Eight barrel rollers form the rim of a 203 mm wheel, and a plate on each side holds their axles; one design must serve both sides. Take the wheel's centre as datum and its axle as z. The hub offers a face at z = 28, a 42 mm spigot, eight M6 threads on a 58 mm circle starting at 22.5 degrees, and a 6 mm dowel at x = -31. Roller axes cross the mid-plane 79 mm out, every 45 degrees from x. Each leans 45 degrees; the first runs toward +y as z rises. Rollers are 100 mm long, 45 mm across at the middle and 30.8 mm at the ends. Their bearings' inner rings end flush with them and are clamped by an 8 mm shouldered screw, 115 mm long under a head 13 mm across and 5.5 mm high, with an M6 flange nut 14 mm across. A body panel stands at z = 52. The wheel meets 5 mm steps, 2,900 N shocks and 114 N m. Yearly need: 120.

The plate starts as a turned 6061-T6 disc, 190 mm across, from z = 28 to 50. Its rim stays 101.5 - 95 = 6.5 mm inside the tread, so a 5 mm step does not touch it, and 2 mm remain to the panel. The 13 mm heads of the axle screws stand out past the rim, though, to 97.0 mm from the wheel's axle. That is only 4.5 mm inside the tread, so a 5 mm step met sideways strikes them: the heads must be turned down to 11 mm, which leaves 5.5 mm, before the wheel is built. This is asked of the axle screw's designer, and the model does not have the turned-down heads yet.

The seats of heads and nuts lie 58 mm from the roller's middle. At 58.5 mm the corners of the nuts, 10 mm across flats and 6 mm high, would come within 4.9 mm of the tread; at 58 mm they keep 5.04 mm, even if they are sharp. At 57.5 mm the 115 mm shoulder would reach the far seat, and the nut would not clamp.

The rollers lean, so their pockets are milled with the disc on an angle plate, square to each roller's axis. Three steps of 23, 19.5 and 17.5 mm radius follow the barrel with about 1 mm to spare at the tightest, and open to the rim so that a roller drops in from outside. At the bottom an 11 mm boss touches only the bearing's inner ring. A wall of 7.95 mm separates it from the nut's seat, and the screw's shoulder ends 1 mm short of the far seat, so the nut really clamps.

Half the torque, 57 N m, puts 57 / (8 x 0.029) = 246 N on each hub screw, which friction carries. The dowel hole lines up the axle holes of both plates.

CAD program (CadQuery, mm):

```python
"""Right wheel plate."""

import cadquery as cq

CLEAR = {2.5: 2.9, 3: 3.4, 4: 4.5, 5: 5.5, 6: 6.6, 8: 9, 10: 11, 12: 13.5, 16: 17.5}
LEAD_IN = 0.5

ROLLERS, ROLLER_ANGLE, ROLLER_ORBIT = 8, 45, 79
ROLLER_HALF = 50
NUT_SEAT = 58  # the screw's 115 mm shoulder ends 1 short of the far seat, and the nut's corners stay 5.04 inside the tread
AXLE_HOLE, ROLLER_PLAY = 8.2, 0.05  # the play at each end lets a roller in, and the nut takes it up
PLATE_D, PLATE_IN, PLATE_OUT = 190, 28, 50
DISH_D, DISH_FLOOR_D, DISH_Z = 124, 110, 46
ROLLER_POCKETS = [(23, 40), (19.5, 46), (17.5, ROLLER_HALF + 1)]  # (half width, floor along the roller)
RING_BOSS_D, NUT_POCKET_R = 11, 9
HUB_SPIGOT = 42
HUB_PIN, HUB_PIN_DEPTH = (-31, 0), 7  # two dowels in one reamed hole clock the plates to the hub, so that the axle holes line up


def roller_place(k, hand):
    """Roller k on a wheel whose axle is Z: its own Z is its axis, its X points away from the axle."""
    return cq.Location((0, 0, 0), (0, 0, 1), 360 * k / ROLLERS) * cq.Location((ROLLER_ORBIT, 0, 0), (1, 0, 0), -hand * ROLLER_ANGLE)


def open_pocket(r, z0, z1):
    """A pocket round a roller's axis that opens to the rim."""
    return cq.Workplane("XY", origin=(20, 0, z0)).slot2D(40 + 2 * r, 2 * r).extrude(z1 - z0)


def wheel_plate(hand):
    pockets = cq.Workplane("XY")
    for r, floor in ROLLER_POCKETS:
        pockets = pockets.add(open_pocket(r, 5, floor))
    pockets = pockets.combine()
    ring_boss = (
        cq.Workplane("XY", origin=(0, 0, ROLLER_HALF + ROLLER_PLAY))
        .circle(RING_BOSS_D / 2)
        .extrude(1 - ROLLER_PLAY)
    )
    axle_hole = (
        cq.Workplane("XY", origin=(0, 0, ROLLER_HALF))
        .circle(AXLE_HOLE / 2)
        .extrude(NUT_SEAT - ROLLER_HALF)
    )
    pockets = pockets.cut(ring_boss).union(axle_hole).union(open_pocket(NUT_POCKET_R, NUT_SEAT, 90))

    plate = (
        cq.Workplane("XZ")
        .polyline([
            (HUB_SPIGOT / 2, PLATE_IN + LEAD_IN),
            (HUB_SPIGOT / 2 + LEAD_IN, PLATE_IN),
            (PLATE_D / 2, PLATE_IN),
            (PLATE_D / 2, PLATE_OUT - 1),
            (PLATE_D / 2 - 1, PLATE_OUT),
            (DISH_D / 2, PLATE_OUT),
            (DISH_FLOOR_D / 2, DISH_Z),
            (HUB_SPIGOT / 2, DISH_Z),
        ])
        .close()
        .revolve(360, (0, 0, 0), (0, 1, 0))
        .copyWorkplane(cq.Workplane("XY", origin=(0, 0, DISH_Z)))
        .polarArray(58 / 2, 22.5, 360, 8)
        .cboreHole(CLEAR[6], 11, 6.5)
    )
    hub_pin = (
        cq.Workplane("XY", origin=(0, 0, PLATE_IN))
        .center(*HUB_PIN)
        .circle(6 / 2)
        .extrude(HUB_PIN_DEPTH)
    )
    plate = plate.cut(hub_pin)
    for k in range(ROLLERS):
        plate = plate.cut(cq.Workplane(obj=pockets.val().moved(roller_place(k, hand))))
    return plate


result = wheel_plate(1)
```
